An oven's cavity is held at the front by its frame. At the back it needs two supports that reach through the insulation to a sheet-steel shield. Design that support.

- The cavity's flat back and the shield's front face are 39 mm apart and parallel.
- The shield has a 4.8 mm hole on the support's centre line, reached only from behind, after the insulation is on.
- Load: 100 N downward on each, from the cavity's weight and loaded racks.
- The cavity reaches 480 °C in self-cleaning and the shield about 100 °C, so little heat should cross.
- The cavity is enamelled with its attachments already in place.
- 80,000 a year.

A folded channel does this in one piece: a foot on the cavity, an upright web across the gap and a flange on the shield. It is 1.5 mm DC01, blanked and folded on the multi-slide, spot welded to the cavity and enamelled with it.

The web stands on edge, 32 high. With 100 N at 39 mm it sees 3,900 / 256 = 15 MPa. The same strip lying flat would see 3,900 / 12 = 325 MPa and bend. Its section is only 48 mm², so it leaks roughly 20 W.

The part is 18 wide. Its open side leaves 36 mm between foot and flange for the welding electrode. The flange has a 3.2 mm pilot hole, so a 4.2 mm tapping screw goes in from behind the shield and needs no nut.

The model, in FreeCAD:

```python
"""Cavity stay.

Y runs back from the face of the cavity's front frame: the foot lies at 491, the shield at 530.
X and Z start at the screw's axis.
"""

import FreeCAD as App
import Part
from FreeCAD import Vector

T = 1  # all sheet, unless a piece has a gauge of its own
BRACKET_T = 1.5
LARGE = 4.2  # tapping screws
PILOT = {LARGE: 3.2}
CAV_D = 490
SHIELD_Y = 530
STAY_W = 18
STAY_H = 32

depth = SHIELD_Y - CAV_D - T

# Inside of the channel, open towards +X
inside = Part.makeBox(
    STAY_W,
    depth - 2 * BRACKET_T,
    STAY_H,
    Vector(-STAY_W / 2 + BRACKET_T, CAV_D + T + BRACKET_T, -STAY_H / 2),
)
bends = [e for e in inside.Edges if e.BoundBox.ZLength > 1 and e.CenterOfMass.x < 0]
inside = inside.makeFillet(BRACKET_T, bends)

# Screw hole in the flange at the shield
pilot = Part.makeCylinder(
    PILOT[LARGE] / 2, BRACKET_T, Vector(0, SHIELD_Y, 0), Vector(0, -1, 0)
)

stay = Part.makeBox(STAY_W, depth, STAY_H, Vector(-STAY_W / 2, CAV_D + T, -STAY_H / 2))
bends = [e for e in stay.Edges if e.BoundBox.ZLength > 1 and e.CenterOfMass.x < 0]
stay = stay.makeFillet(2 * BRACKET_T, bends).cut(inside).cut(pilot)

result = stay
Part.show(result)
```
